Four of these let a 230 kg ring-shaped tying head stand on the ground overnight with part of its boom's weight, 3 kN in all, which uneven ground may put on one of them. Each is fixed to the outside of the head's upright steel skirt, 805 mm in radius and 97 mm high; below the skirt's lower edge the twine gear hangs down 227 mm and must stay off the ground, and at two places another plate lies 86 mm above that edge. A foot plate 6 mm thick goes underneath, the head may be dragged sideways with 1 kN, and 24 are needed a year.

The load is light and the leg is short, so the sideways drag counts more than the weight.

Square tube, 50 × 50 × 3 mm, has a flat side to weld against the skirt and is equally stiff both ways. The drag of 1 kN at 240 mm below the skirt gives 240 N m and about 30 MPa. The full 3 kN on one leg adds 6 MPa, and 10 MPa more because it stands 25 mm out from the skirt. S235 is ample.

The length is 319 mm. Of this, 85 mm lies against the skirt for the welds and ends 1 mm below the plate above it. The other 234 mm and the foot plate hold the skirt's edge 240 mm up, so the twine gear clears flat ground by 13 mm.

Both ends are square saw cuts with no holes, so all four legs are the same.

CAD program (FreeCAD, mm):

```python
"""Parking leg, drawn upright about its middle.

LEG_Z holds the heights of its two ends; on that scale the skirt's lower edge lies at 835.
"""

import FreeCAD as App
import Part
from FreeCAD import Vector

LEG = (50, 50, 3)
LEG_Z = (601, 920)


def rounded_bar(w, h, r, length):
    """Upright bar with rounded corners, centred on the origin."""
    bar = Part.makeBox(w, h, length, Vector(-w / 2, -h / 2, -length / 2))
    corners = [
        e for e in bar.Edges
        if abs(e.CenterOfMass.z) < 1e-6
    ]
    return bar.makeFillet(r, corners)


def box_section(w, h, wall, length):
    """Hollow section to EN 10219."""
    outer = rounded_bar(w, h, 2 * wall, length)
    inner = rounded_bar(w - 2 * wall, h - 2 * wall, wall, length)
    return outer.cut(inner)


def make_parking_leg():
    return box_section(*LEG, LEG_Z[1] - LEG_Z[0])


result = make_parking_leg()
Part.show(result)
```
